When a nailer runs out of nails, it must not fire. This part rides on the magazine's follower; at the front end it must stand in the way of the safety slide, which has to rise before the tool can fire.

x is measured from the driver's axis, y from the nails' mid-plane, h vertically from a line rising 30 degrees rearward, which is also the follower's path.
- Slide: steel edge 2 mm thick, y -10 to -12, its top along h 82 from x 1 to 7.5. Stop it within 1 mm of lift; free it once the follower is 10 mm back.
- Follower: flat face at y -14, with two ribs 1 mm high, at h 77.25 and 86.75. An M4 screw comes through at x 24, h 82.
- Nose: a wall at x 12, below h 81.6 and from y -12.5 inward. The part must stop the follower on it.
- Load: 250 N upward from the slide.
- Volume: 30,000 a year, outdoors.

The slide's edge is steel and may be leaned on hard, so the bar is steel too. Its outline is the same through its whole thickness, which suits pressing and sintering; only the M4 thread is cut afterwards. It is blackened.

The bar is 7 mm thick, so it covers the full 2 mm thickness of the slide's edge. Its rear part is 9.4 mm high and fits between the follower's ribs with 0.1 mm of play. The ribs take the turning load, not the screw.

In front a nose reaches to x 3.5, with its underside at h 82.6. The slide stops after 0.6 mm of lift. The overlap is 4 mm, so the slide is free after about 5 mm of follower travel.

The step under the nose is an upright face at x 12, which meets the tool's wall and stops the follower. The nose is weakest there: 250 N x 6.5 mm on a section 7 mm wide and 3.55 mm deep gives 110 MPa.

The model, in CadQuery:

```python
"""Lockout bar."""

from math import radians, tan
import cadquery as cq

MAG_X0 = 12
SLOPE = 30
RISE = tan(radians(SLOPE))
FOLLOWER_IN = -14


def m(x, h, *radius):
    """The side-view point at x on the magazine line h."""
    return (x, h + x * RISE, *radius)


LOCKOUT_SCREW = m(24, 82)
LOCKOUT_H = (77.3, 86.7)

LOCKOUT = [m(3.5, 83.4, 0.5), m(5.5, 82.6), m(MAG_X0, 82.6), m(MAG_X0, LOCKOUT_H[0], 0.5), m(28, LOCKOUT_H[0], 1), m(28, LOCKOUT_H[1], 1), m(7, LOCKOUT_H[1]), m(3.5, 85.5, 0.5)]
LOCKOUT_T = 7

bar = (
    cq.Workplane("XZ", origin=(0, FOLLOWER_IN + LOCKOUT_T, 0))
    .polyline([p[:2] for p in LOCKOUT])
    .close()
    .moveTo(*LOCKOUT_SCREW)
    .circle(4 / 2)
    .extrude(LOCKOUT_T)
)
for x, z, radius in (p for p in LOCKOUT if len(p) == 3):
    corner = cq.selectors.NearestToPointSelector((x, FOLLOWER_IN + LOCKOUT_T / 2, z))
    bar = bar.edges("|Y").edges(corner).fillet(radius)

result = bar
```
